To commutate a gripper's rotation motor, a sensor reads a magnet on the motor's tail. A holder is needed for that magnet. Measure upward from the magnet's lower face, in mm.

- Magnet: 6 across and 2.5 thick, face at 0, toward the sensor below.
- Motor tail: 3 across, plain, ending at 2.5.
- The motor's rear face is at 5.5 and stands still.
- A fixed plate reaches up to 0.5; the magnet looks through its 10 mm hole.
- Speed up to 5,200 rpm, in both directions.
- The holder must not short the magnet's field, and the magnet must run true to the shaft.
- No tool reaches it from the side once the motor is in place.

The maker needs 1,500 a year.

Steel round the magnet would short its field, so the cup is brass C360, which also turns quickly to a clean bore. Both bores are cut in one chucking, because the magnet is only as true to the shaft as they are to each other.

The magnet sits in a 6.05 mm bore 2.5 mm deep. The hub above is bored 3.05 mm for the tail and is also 2.5 mm long. Both joints are bonded in the 0.025 mm gap all round, so there is no set screw to reach or to unbalance the cup at 5,200 rpm. At 7.6 mm across it turns in the plate's hole with 1.2 mm all round. Its 5 mm length stops 0.5 mm short of the motor.

CAD program (FreeCAD, mm):

```python
"""Magnet cup. Bonded on the rotation motor's tail. z = 0 is the magnet's face."""

import FreeCAD as App
import Part
from FreeCAD import Vector

EDGE = 0.3
MOTOR_BEARING = (3, 7, 3)  # 683ZZ
SHAFT_D = MOTOR_BEARING[0]
BOND_GAP = 0.05
CUP_D = 7.6
CUP_HUB = 2.5
MAGNET_D = 6
MAGNET_T = 2.5

top = MAGNET_T + CUP_HUB
cup = Part.makeCylinder(CUP_D / 2, top)
cup = cup.makeChamfer(EDGE, [e for e in cup.Edges if abs(e.CenterOfMass.z - top) < 1e-6])

magnet_pocket = Part.makeCylinder((MAGNET_D + BOND_GAP) / 2, MAGNET_T)
shaft_hole = Part.makeCylinder((SHAFT_D + BOND_GAP) / 2, top + 2, Vector(0, 0, -1))
cup = cup.cut(magnet_pocket).cut(shaft_hole)

result = cup
Part.show(result)
```
